- Base of a wood lathe's head column. It stands on the workshop floor and carries the column, spindle and motor.
- The column is a shell of 3 mm steel, 330 mm along the lathe by 320 mm across, with 36 mm chamfers at its four corners. It is welded on top, centred.
- The column holds belt drive and switchgear, so no dust or chips may enter from below.
- Four M12 floor bolts and four M10 levelling screws, all reachable from above with the column in place.
- Load: up to 150 kg on this end. On an uneven floor two levelling screws may carry it all.
- 300 a year.

The column needs a floor, a flange to bolt through and a seal from below. One closed plate does all three. It is 7.94 mm S235, laser-cut, so the outline costs no tooling, and powder-coated after welding.

The plate stands 30 mm proud of the column on all four sides, 390 × 380 mm. The column's chamfers leave room at the corners, and the 13 mm anchor holes go there, about 24 mm outside the shell, so a spanner fits. The M10 levelling threads sit midway in the margin, 15 mm from the side wall. With 750 N on one screw, the plate bends by 750 × 15 = 11 N m. Over a 60 mm strip that is about 18 MPa. The thickness also gives the M10 thread five full pitches, so no nuts need welding on.

CAD program (FreeCAD, mm):

```python
"""Head foot. It shuts the drive and the switchgear in from below."""

import FreeCAD as App
import Part
from FreeCAD import Vector

PL8 = 7.94
HEAD_W = 330
COLUMN_Y = 160
CORNER = 36
FOOT_T, FOOT_MARGIN, ANCHOR_INSET, LEVELLING_Y = PL8, 30, 2.5, 126


def both(size):
    return -size, size


def octagon(w, h, corner):
    half = [(w / 2 - corner, -h / 2), (w / 2, corner - h / 2), (w / 2, h / 2 - corner), (w / 2 - corner, h / 2)]
    return [Vector(side * u, side * v, 0) for side in (1, -1) for u, v in half]


def holes(d, places, depth):
    return [Part.makeCylinder(d / 2, depth, Vector(*p)) for p in places]


def foot(width):
    points = octagon(width + 2 * FOOT_MARGIN, 2 * (COLUMN_Y + FOOT_MARGIN), CORNER)
    plate = Part.Face(Part.makePolygon(points + points[:1])).extrude(Vector(0, 0, FOOT_T))
    upright = [e for e in plate.Edges if e.BoundBox.ZLength > FOOT_T / 2]
    plate = plate.makeFillet(12, upright)
    anchors = holes(13, [(x, y, 0) for x in both(width / 2 - ANCHOR_INSET) for y in both(COLUMN_Y)], FOOT_T)
    levelling = holes(10, [(x, y, 0) for x in both((width + FOOT_MARGIN) / 2) for y in both(LEVELLING_Y)], FOOT_T)  # M10
    return plate.cut(anchors + levelling)


result = foot(HEAD_W)
Part.show(result)
```
